While a safety switch is on, a hook inside the box must hold the door shut. Design the piece on the door that the hook holds. One per switch, 3,000 a year.

Datum: x from the box's left wall, height from its floor, depth from its back.
- The shut door's inner face is at depth 126; weld to it.
- The hook is 3 thick, x 215.2 to 218.2. When down, its tooth has a holding face at depth 91.2, from height 293.6 to 300. It comes down from above.
- Behind it, a plastic case stands up to depth 85.
- A sponge gasket, 6 thick, covers the door from x = 211.9 outward.
- The box's right wall has its inner face at x = 222.5. The door swings on pins at x = -4.5, depth 107.
- Pull on the hook: 210 N.
- The door may give up to 4 mm before it is held.

The tooth lies beyond the gasket's inner edge, but the weld must stay inside it. So the foot is only 15 mm wide, x 196 to 211, and the riser widens to 25 mm once it is 10 mm off the door, 4 mm clear of the sponge. Its edge, at x = 221, passes the box's right wall by 0.6 mm as the door swings.

The riser carries a lip turned upward at depth 86.5 to 89.5. It laps the tooth by 4.9 mm, lets the door give 1.7 mm and clears the case by 1.5 mm.

The weakest section is the heel of the foot, 15 x 3 mm. A pull of 210 N, 13.5 mm above it, bends it to about 126 MPa. The hook also pulls 13.2 mm to the side of the foot's middle, and this twists the heel to about 70 MPa in shear. Together they make √(126² + 3 x 70²), about 175 MPa, half the yield strength of S355. In 2 mm plate they would make about 385 MPa, and even S355 would yield, by some 30 MPa.

So the catch is 3 mm plate of S355, with inside bend radii of 3 mm; a pull test must confirm its strength. The riser's outer face lies at y = -6, and the cut that clears the gasket runs 1 mm past it, so that no strip of steel stays in the sponge. Two bends in 3 mm plate suit laser and brake.

The part in CadQuery (millimetres):

```python
"""Door catch.

The origin is on the shut door's inner face, at x = 196 and height 282.5; y points down.
"""

import cadquery as cq

PLATE = 3  # S355; in 2 mm the heel of the foot would yield

# z points into the box
catch = (
    cq.Workplane("YZ")
    .moveTo(10, 0)
    .hLine(-10)
    .tangentArcPoint((-2 * PLATE, 2 * PLATE))
    .vLine(27.5)
    .tangentArcPoint((-PLATE, PLATE))
    .hLine(-7)
    .vLine(PLATE)
    .hLine(7)
    .tangentArcPoint((2 * PLATE, -2 * PLATE))
    .vLine(-27.5)
    .tangentArcPoint((PLATE, -PLATE))
    .hLine(10)
    .close()
    .extrude(25)
)

# clears the gasket
gasket = cq.Workplane("XY").box(10, 17, 10, centered=False).translate((15, -7, 0))

result = catch.cut(gasket)
```
